Inside the left rubber track of a 160 kg mower, a frame carries three wheels 22 mm wide on 75 mm long axles with M10 end bolts: a 136 mm roller at the datum, 89 mm above ground, and 170 mm idlers 302 mm ahead and behind, 106 mm up, which must slide 25 mm inward and 20 mm outward to fit and tension the track. A 4 mm bridge plate from the chassis meets its inboard side from 187 mm ahead to 262 mm behind, top face at 146 mm, and a sprocket bracket bolts down at that height with M8 at 111, 192 and 273 mm behind, 25 mm outboard of the wheels' middle. The track's guide lugs reach 49 mm above ground, one frame may carry the whole 1,570 N in mud and stones, and 400 are needed a year.

Both ends of every axle need support, and mud must fall out, so the frame is a channel open at the bottom: 4 mm S235, laser-cut and folded twice. It is 84 mm wide outside. That leaves 76 mm between the cheeks for a 75 mm axle, and the bolts draw in the rest.

The top stands at 146 mm, level with the bridge, and the lower edge at 70 mm, 21 mm above the guide lugs. The wheels are taller than the channel, so they stand through 30 mm wide slots in its top, with 4 mm free on each side.

The roller has plain 11 mm holes. The idlers have slots 89 mm long. Inward, the wheel meets the end of its top slot first, after about 32 mm, which still covers the 25 asked.

The bracket's 9 mm holes leave 5.5 mm of steel beside the wheel slot. Rounded cheek ends shed grass and stones.

The part in CadQuery (millimetres):

```python
"""Left track frame."""

import cadquery as cq

SIDES = (-1, 1)  # left, right
PLATE = 4
M8_HOLE = 9
M10_HOLE = 11
BELT_T = 9
TREAD_H = 12
IDLER_D = 170
ROLLER_D = 136
IDLER_Z, ROLLER_Z = BELT_T + TREAD_H + IDLER_D / 2, BELT_T + TREAD_H + ROLLER_D / 2
FRAME_W, FRAME_Z, FRAME_END, FRAME_TIP = 84, (70, 146), 314, 350
FRAME_SLOT_W, ROLLER_SLOT, IDLER_SLOT_X, AXLE_SLOT = 30, 140, 188, (240, 329)
FOOT_BOLTS = (111, 192, 273)
FOOT_BOLT_Y = 25


def make_right_track_frame():
    low, top = FRAME_Z
    side, ear = (FRAME_W - PLATE) / 2, top - 2.5 * PLATE - low

    base = cq.Workplane("XY", origin=(0, 0, low))
    inside = (
        base.box(2 * FRAME_END, FRAME_W - 2 * PLATE, top - PLATE - low, centered=(True, True, False))
        .edges("|X and >Z")
        .fillet(PLATE)
    )
    frame = (
        base.box(2 * FRAME_END, FRAME_W, top - low, centered=(True, True, False))
        .edges("|X and >Z")
        .fillet(2 * PLATE)
        .cut(inside)
    )

    for s in SIDES:  # round-ended cheeks
        cheek = (
            cq.Workplane("XZ", origin=(0, s * side, low + ear / 2))
            .slot2D(2 * FRAME_TIP, ear)
            .extrude(PLATE / 2, both=True)
        )
        frame = frame.union(cheek)

    axle_slots = (
        cq.Workplane("XZ")
        .pushPoints([(s * sum(AXLE_SLOT) / 2, IDLER_Z) for s in SIDES])
        .slot2D(AXLE_SLOT[1] - AXLE_SLOT[0], M10_HOLE)
        .extrude(FRAME_W, both=True)
    )
    roller_hole = (
        cq.Workplane("XZ")
        .center(0, ROLLER_Z)
        .circle(M10_HOLE / 2)
        .extrude(FRAME_W, both=True)
    )
    frame = frame.cut(axle_slots).cut(roller_hole)

    # the wheels stand through the top
    roof = cq.Workplane("XY", origin=(0, 0, top))
    roller_slot = roof.slot2D(ROLLER_SLOT, FRAME_SLOT_W).extrude(-PLATE)
    idler_slots = (
        roof.pushPoints([(s * FRAME_END, 0) for s in SIDES])
        .slot2D(2 * (FRAME_END - IDLER_SLOT_X), FRAME_SLOT_W)
        .extrude(-PLATE)
    )
    foot_holes = (  # for the sprocket bracket
        roof.pushPoints([(x, FOOT_BOLT_Y) for x in FOOT_BOLTS])
        .circle(M8_HOLE / 2)
        .extrude(-PLATE)
    )
    return frame.cut(roller_slot).cut(idler_slots).cut(foot_holes)


result = make_right_track_frame().mirror("XZ")
```
